This plate joins a planetary gearbox, a spur gear's housing and a torque arm in the lift of a pallet shuttle. Origin: the gear's axis, on the face that meets the housing; X points to the pinion.

- At X 0: ball bearing 80 x 13 mm, put in from the housing's side and kept from passing through.
- At X 85: gearbox on the other side, with an 80 mm pilot and four M8 threads, 16 deep, on a 70.7 mm square parallel to X.
- At X 187: rubber bush, 40 mm outside and 25 long, pressed in. It takes up to 3.7 kN across X.
- Housing: outside radii 75 mm round the gear and 54 round the pinion; inside 63 and 33. The gear's teeth run 2 mm from the plate, the pinion's 1 mm.
- Housing and plate must line up again after service.
- A turning 40 mm shaft crosses at X 154, Y 45.
- 300 a year.

Three bores in line set the gear mesh and the arm, so one flat plate carries them all. It is laser-cut from S355 and faced on both sides; then its seats and dowel holes are finished in one set-up.

The bearing sets the thickness: 13 mm of seat and a 2 mm lip make 15. The gearbox's M8 heads would foul gear and housing, so they sink 8.5 mm into the plate.

Six M6 threads hold the housing, four at 69 mm from the gear's axis and two at 47.5 from the pinion's, where its wall is solid. Two 6 mm dowels bring it back to its place.

The outline dips round the crossing shaft and clears it by 4 mm. About 60 mm of height remains there: 3.7 kN × 33 mm on 60 x 15 mm gives 14 MPa. The eye round the bush has a radius of 28 mm.

CAD program (CadQuery, mm):

```python
"""Gear plate."""

import math
import cadquery as cq

SIDES = (1, -1)
CLEARANCE = {3: 3.4, 4: 4.5, 5: 5.5, 6: 6.6, 8: 9.0, 10: 11.0}
SHAFT_Z = 96
SHAFT_D = 40


class Chain:
    """A roller chain to ISO 606."""

    def __init__(self, pitch):
        self.pitch = pitch

    def centres(self, links, first, second):
        free = links - (first + second) / 2
        return self.pitch / 4 * (free + math.sqrt(free ** 2 - 2 * ((first - second) / math.pi) ** 2))


CHAIN_08B = Chain(12.7)
CHAIN_60H = Chain(19.05)  # bears 6.3 kN for ever; a centred pallet pulls 3.9, one 100 off centre 5.6
AXLE_TEETH = 19
AXLE_LINKS = 140
AXLE_Y = CHAIN_08B.centres(AXLE_LINKS, AXLE_TEETH, AXLE_TEETH) / 2
LIFT_TEETH = 19
LIFT_LINKS = 66
LIFT_Y = CHAIN_60H.centres(LIFT_LINKS, LIFT_TEETH, LIFT_TEETH) / 2
MODULE = 2.5
PINION_TEETH = 20
GEAR_TEETH = 48
CENTRES, PINION_Z = MODULE * (PINION_TEETH + GEAR_TEETH) / 2, 72
MESH_LINE = math.degrees(math.asin((PINION_Z - SHAFT_Z) / CENTRES))
GEAR_PLATE_T = 15
GEAR_CASE_R = (75, 54)
GEAR_SCREW_R, GEAR_SCREW_ANGLES, PINION_SCREW_R, GEAR_DOWEL = 69, (70, 140), 47.5, (6, 16)
GEAR_SCREW_D = 6
GEAR_BEARING_OD = 80
GEAR_BEARING_W = 13
GEAR_LIP = 74
BOX_SCREW_SINK = (14, 8.5)
TORQUE_ARM = 187
TORQUE_EYE_R = 28
TORQUE_BUSH_D = 40
LEAD_IN = 0.5


class Gearbox:
    """Outside of a planetary gearbox for a frame 80 servo. Its face has four tapped holes on a square."""

    def __init__(self, bolts, pilot):
        self.bolts = bolts
        self.pilot = pilot


LIFT_BOX = Gearbox(70.7, 80)


def belt(*circles):
    """The outline that runs anticlockwise round circles, given as (x, y, radius); it dips into one of negative radius."""
    lines = []
    for (x0, y0, r0), (x1, y1, r1) in zip(circles, circles[1:] + circles[:1]):
        angle = math.atan2(y1 - y0, x1 - x0) - math.acos((r0 - r1) / math.hypot(x1 - x0, y1 - y0))
        u, v = math.cos(angle), math.sin(angle)
        lines.append(((x0 + u * r0, y0 + v * r0), (x1 + u * r1, y1 + v * r1)))
    outline = cq.Workplane("XY").moveTo(*lines[0][0])
    for (_, end), (start, _) in zip(lines, lines[1:] + lines[:1]):
        outline = outline.lineTo(*end).tangentArcPoint(start, relative=False)
    return outline.close()


GEAR_SCREW_AT = ([(GEAR_SCREW_R * math.cos(math.radians(angle)), s * GEAR_SCREW_R * math.sin(math.radians(angle))) for angle in GEAR_SCREW_ANGLES for s in SIDES]
                 + [(CENTRES, s * PINION_SCREW_R) for s in SIDES])
GEAR_DOWEL_AT = [(-GEAR_SCREW_R, 0), (CENTRES + PINION_SCREW_R, 0)]
BOX_SCREW_AT = [(CENTRES + s * LIFT_BOX.bolts / 2, t * LIFT_BOX.bolts / 2) for s in SIDES for t in SIDES]
GEAR_PLATE_BORES = [(0, GEAR_LIP), (CENTRES, LIFT_BOX.pilot), (TORQUE_ARM, TORQUE_BUSH_D)]  # place on X, diameter


def lead_in(piece, x, z):
    """Breaks the mouth of a seat in the piece."""
    return piece.edges(cq.selectors.NearestToPointSelector((x, 0, z))).chamfer(LEAD_IN)


def gear_plate_outline():
    """Round the gear, the gearbox's screws and the arm's eye; it dips under the crossing shaft."""
    reach, angle = AXLE_Y - LIFT_Y, math.radians(-MESH_LINE)
    axle = (reach * math.cos(angle), reach * math.sin(angle))
    return belt((0, 0, GEAR_CASE_R[0]), (CENTRES + LIFT_BOX.bolts / 2, -LIFT_BOX.bolts / 2, 13), (TORQUE_ARM, 0, TORQUE_EYE_R), (*axle, -SHAFT_D / 2 - 4), (CENTRES + 22, 48, 22))


plate = gear_plate_outline().extrude(GEAR_PLATE_T)
for x, d in GEAR_PLATE_BORES:
    plate = plate.pushPoints([(x, 0)]).circle(d / 2).cutBlind(GEAR_PLATE_T)
plate = plate.pushPoints([(0, 0)]).circle(GEAR_BEARING_OD / 2).cutBlind(GEAR_BEARING_W)
plate = lead_in(plate, 0, 0)
for x, d in GEAR_PLATE_BORES[1:]:
    plate = lead_in(plate, x, GEAR_PLATE_T)

# Threads are plain, at the major diameter.
plate = (
    plate
    .pushPoints(GEAR_SCREW_AT).circle(GEAR_SCREW_D / 2).cutBlind(GEAR_PLATE_T)
    .pushPoints(GEAR_DOWEL_AT).circle(GEAR_DOWEL[0] / 2).cutBlind(GEAR_PLATE_T)
    .pushPoints(BOX_SCREW_AT).circle(CLEARANCE[8] / 2).cutBlind(GEAR_PLATE_T)
    .pushPoints(BOX_SCREW_AT).circle(BOX_SCREW_SINK[0] / 2).cutBlind(BOX_SCREW_SINK[1])
)

result = plate
```
